- Covers the head of a safety laser scanner on a truck's nose against things that brush over it.
- Datum: the scanner's vertical axis, at its underside.
- The head is 92 mm in diameter and its top is at 146 mm. The beam leaves it below 134 mm, all round except for a 90° sector at the back.
- The scanner's flat back face is 49 mm behind the axis. It has two M5 threads, 10 mm deep, at 69 mm height and 56 mm apart.
- No load beyond passing hands and loose film.
- It must not shade the beam or press on the head.
- Indoor use, 150 a year.

The beam allows support only from behind, so the visor is a roof on a strap, folded from one piece of 3 mm DC01 with a single bend.

The strap lies flat on the scanner's back and takes two M5 screws. It is 80 mm wide. At 49 mm from the axis it covers 2 × atan(40/49) = 78°, which stays inside the 90° that the beam does not use.

The roof lies 3 mm above the head. The head's front edge is 49 + 46 = 95 mm ahead of the strap, so a fold that is 1° too tight, which is usual on a press brake, lowers the roof there by 95 × tan 1° = 1.7 mm. From a gap of 1 mm that would bring it down onto the head; from 3 mm it still leaves 1.3 mm. The roof's front is a 50 mm radius about the axis, 4 mm more than the head's, so it overhangs all round the front. A 44 mm hole in the middle leaves a ring.

The laser's edges are within a hand's reach, so the piece is tumbled before it is powder-coated.

CAD program (FreeCAD, mm):

```python
"""Scanner visor. A ring over the scanner's head, on a strap behind it.

Drawn in its place on the truck: the scanner's axis is at x = -797, y = 0, its underside at z = 401, and its front faces -x.
"""

import FreeCAD as App
import Part
from FreeCAD import Vector

THIN = 3
SCANNER_X = -797
SCANNER_Z = 401
SCANNER_BACK = -748
SCANNER_HEIGHT = 146
SCANNER_SCREW_Y = 28
VISOR_SCREW_Z = 470
VISOR_SCREWS = [(-SCANNER_SCREW_Y, VISOR_SCREW_Z), (SCANNER_SCREW_Y, VISOR_SCREW_Z)]
CLEAR = {3: 3.4, 4: 4.5, 5: 5.5, 6: 6.6, 8: 9, 10: 11, 12: 13.5, 16: 17.5}

edge, z, w, r = SCANNER_BACK - THIN, SCANNER_Z + SCANNER_HEIGHT + 3, 40, 50  # 3 mm over the head, so that a fold 1 degree too tight stays off it

# Ring, round at the front
front = Part.Arc(Vector(SCANNER_X, r, z), Vector(SCANNER_X - r, 0, z), Vector(SCANNER_X, -r, z)).toShape()
back = Part.makePolygon([
    Vector(SCANNER_X, -r, z),
    Vector(edge - 22, -r, z),
    Vector(edge, -w, z),
    Vector(edge, w, z),
    Vector(edge - 22, r, z),
    Vector(SCANNER_X, r, z),
])
ring = Part.Face(Part.Wire(back.Edges + [front])).extrude(Vector(0, 0, THIN))
corners = [e for e in ring.Edges if abs(e.CenterOfMass.x - (edge - 22)) < 0.01]
ring = ring.makeFillet(30, corners)

# Bend, folded down off the ring's back edge
section = Part.Face(Part.makePolygon([
    Vector(edge, -w, z),
    Vector(edge, w, z),
    Vector(edge, w, z + THIN),
    Vector(edge, -w, z + THIN),
    Vector(edge, -w, z),
]))
bend = section.revolve(Vector(edge, 0, z - THIN), Vector(0, 1, 0), 90)

# Strap behind the scanner
bottom = VISOR_SCREW_Z - 9 - THIN
leg = Part.makeBox(THIN, 2 * w, z - THIN - bottom, Vector(SCANNER_BACK, -w, bottom))
corners = [e for e in leg.Edges
           if abs(e.CenterOfMass.z - bottom) < 0.01 and abs(abs(e.CenterOfMass.y) - w) < 0.01]
leg = leg.makeFillet(5, corners)

visor = ring.multiFuse([bend, leg]).removeSplitter()

# Holes for the scanner's head and the screws
visor = visor.cut(Part.makeCylinder(44 / 2, THIN, Vector(SCANNER_X, 0, z)))
for screw_y, screw_z in VISOR_SCREWS:
    visor = visor.cut(Part.makeCylinder(CLEAR[5] / 2, THIN, Vector(SCANNER_BACK, screw_y, screw_z), Vector(1, 0, 0)))

result = visor
Part.show(result)
```
